- The lower half of a desk clamp: it hangs on a steel upright behind the desk, and carries the screw that presses up against the desk's underside.
- Upright: a flat face 43 mm wide, with 6.6 mm holes at 30 mm pitch. Two M6 screws come through it from behind, and reach 5 mm past the face.
- Clamp screw: M8, vertical, 28 mm in front of that face. It is turned from below, and must find its thread in this part.
- On the screw sits a pressure pad 44 mm in diameter. It is a dish: its floor, 24 mm across, faces down to the jaw, and the underside of its rim lies 4 mm higher. It must be able to come right down on the jaw, without rubbing on anything behind it.
- The desk's back edge may rest against the jaw.
- Load: 1250 N downwards along the screw.
- Knees pass below, so it should reach no more than 50 mm forward of the upright.
- 60,000 a year, indoors.

An angle does both jobs: one leg bolts to the upright, the other holds the screw. It is S355, 5 mm thick and 38 mm wide, blanked and bent in dies and powder coated.

With the wall 5 mm thick, the screw's axis lies 23 mm in front of it, so the 22 mm radius of the pad passes with 1 mm to spare. With the pad's floor on the leg, its raised rim stays above the bend and the darts. The lower leg ends 36 mm out.

All threads are cut straight into the plate after bending, which saves loose nuts. The M8 gets four turns, and the two M6 threads sit 11.5 and 41.5 mm above the leg, as far apart as the holes allow for a 51 mm tall wall.

At the bend, 1250 N × 25.5 mm / 158 mm³ gives 200 MPa, well under the 355 of yield. Two darts stiffen the corner further.

The part in FreeCAD (millimetres):

```python
"""Jaw."""

import math

import FreeCAD as App
import Part
from FreeCAD import Vector

CLAMP_W, CLAMP_T, CLAMP_R = 43, 5, 5
DART_X, DART_R, DART_RISE, DENT_R = 10, 7, 4, 3
JAW_Z, JAW_H, JAW_W = 49, 51, 38
CLAMP_HOLE_Z = 60.5
CLAMP_HOLE_PITCH = 30
JAW_LEG = 36
SCREW_REACH = 23
SCREW_D = 8
CLAMP_HOLES = [CLAMP_HOLE_Z + i * CLAMP_HOLE_PITCH for i in range(3)]


def angle_form():
    """Bent plate with two darts; its inside corner is the x axis, one leg points to -y and the other to +z."""
    t, r = CLAMP_T, CLAMP_R
    x0 = -JAW_W / 2
    c = math.sqrt(0.5)

    def bend(radius):
        return Vector(x0, -r + radius * c, r - radius * c)

    p = [
        Vector(x0, y, z)
        for y, z in (
            (-JAW_LEG, 0),
            (-r, 0),
            (0, r),
            (0, JAW_H),
            (t, JAW_H),
            (t, r),
            (-r, -t),
            (-JAW_LEG, -t),
        )
    ]
    outline = [
        Part.LineSegment(p[0], p[1]),
        Part.Arc(p[1], bend(r), p[2]),
        Part.LineSegment(p[2], p[3]),
        Part.LineSegment(p[3], p[4]),
        Part.LineSegment(p[4], p[5]),
        Part.Arc(p[5], bend(r + t), p[6]),
        Part.LineSegment(p[6], p[7]),
        Part.LineSegment(p[7], p[0]),
    ]
    wire = Part.Wire([g.toShape() for g in outline])
    plate = Part.Face(wire).extrude(Vector(JAW_W, 0, 0))

    # The darts run at 45 degrees across the bend; rise points away from the corner, into the space between the legs
    along = Vector(0, c, c)
    rise = Vector(0, -c, c)

    def rod(x, height, radius, half_length):
        start = Vector(x, 0, 0) + rise * height - along * half_length
        return Part.makeCylinder(radius, 2 * half_length, start, along)

    space = Part.makeBox(CLAMP_W, 40, 40, Vector(-CLAMP_W / 2, -40, 0))
    darts = [
        rod(x, DART_RISE - DART_R, DART_R, 12).common(space)
        for x in (-DART_X, DART_X)
    ]
    dents = [
        rod(x, DART_RISE - t - DENT_R, DENT_R, 15)
        for x in (-DART_X, DART_X)
    ]
    return plate.multiFuse(darts).removeSplitter().cut(dents)


def corner_edges(shape, direction, distance):
    """Edges across the plate at the two corners of a leg's end, which lies at the distance along the direction."""
    return [
        e
        for e in shape.Edges
        if abs(abs(e.CenterOfMass.x) - JAW_W / 2) < 1e-4
        and abs(e.CenterOfMass.dot(direction) - distance) < 1e-4
    ]


jaw = angle_form()
jaw = jaw.makeFillet(6, corner_edges(jaw, Vector(0, 0, 1), JAW_H))
jaw = jaw.makeFillet(10, corner_edges(jaw, Vector(0, -1, 0), JAW_LEG))

holes = [
    Part.makeCylinder(6 / 2, CLAMP_T + 2, Vector(0, -1, z - JAW_Z), Vector(0, 1, 0))  # M6
    for z in CLAMP_HOLES[:2]
]
holes.append(
    Part.makeCylinder(SCREW_D / 2, CLAMP_T + 2, Vector(0, -SCREW_REACH, -CLAMP_T - 1))  # M8, four turns in the plate
)
jaw = jaw.cut(holes)

result = jaw
Part.show(result)
```
